Please design the curtain that hangs at each end of a covered conveyor. It must let parts of a few grams pass, yet keep bouncing parts inside.

Measure up from the belt and sideways from its middle. At the inlet the channel is 252 mm wide up to 9 mm above the belt; from there its walls slope outward at 40° to 312 mm. The outlet's curtain hangs 38 mm past the belt's end, clear of the channel. The cover's end wall starts 76 mm above the belt and ends at 110. It has two M5 threads at ±70 mm, 88 mm up. A steel strip, 20 mm high and centred on the threads, clamps the curtain.

Parts are 5 to 40 mm in size, so the gap under the curtain must be adjustable by several millimetres. The belt moves at 90 mm/s. There are four curtains in a machine: 120 a year.

One stiff sheet would hold back a part of a few grams. The curtain is therefore 1.5 mm rubber, laser-cut, with eleven slits that make twelve fingers about 19 mm wide. Each finger bends alone, and the others stay shut. The slits are 58 mm long and end 8 mm below the clamping strip, so the top stays in one piece.

The curtain hangs 12 mm above the belt. Two upright slots, 20 x 5.5 mm, let it move 7.5 mm either way.

It is 246 mm wide, so at its lowest setting it still clears the narrow part of the channel by 3 mm a side. The price is an open gap beside it higher up, where the sloping walls return most parts to the belt.

The part in CadQuery (millimetres):

```python
"""Flap. Its fingers give way to a part of a few grams, and its slots set its height.

z counts up from the floor; the belt's top lies at z = 1030.
"""

import cadquery as cq

CLEAR = {3: 3.4, 4: 4.5, 5: 5.5, 6: 6.6, 8: 9, 10: 11}  # clearance holes
SKIRT_Y = 126
FLAP_Z, FLAP_T, FLAP_SCREWS, FLAP_SLOT = (1042, 1134), 1.5, [(y, 1118) for y in (-70, 70)], 20
FLAP_FINGERS, FLAP_SLIT, FLAP_SLIT_Z = 12, 1.5, 1100


def slots(spots, length, width):
    """Upright slots through the flap, centred on spots (y, z)."""
    return cq.Workplane("YZ").pushPoints(spots).slot2D(length, width, 90).extrude(FLAP_T)


half = SKIRT_Y - 3
slits = [(half * (2 * k / FLAP_FINGERS - 1), FLAP_Z[0]) for k in range(1, FLAP_FINGERS)]

flap = (
    cq.Workplane("YZ")
    .center(0, sum(FLAP_Z) / 2)
    .rect(2 * half, FLAP_Z[1] - FLAP_Z[0])
    .extrude(FLAP_T)
    .edges("|X")
    .fillet(4)
    .cut(slots(slits, 2 * (FLAP_SLIT_Z - FLAP_Z[0]), FLAP_SLIT))
    .cut(slots(FLAP_SCREWS, FLAP_SLOT, CLEAR[5]))
)

result = flap
```
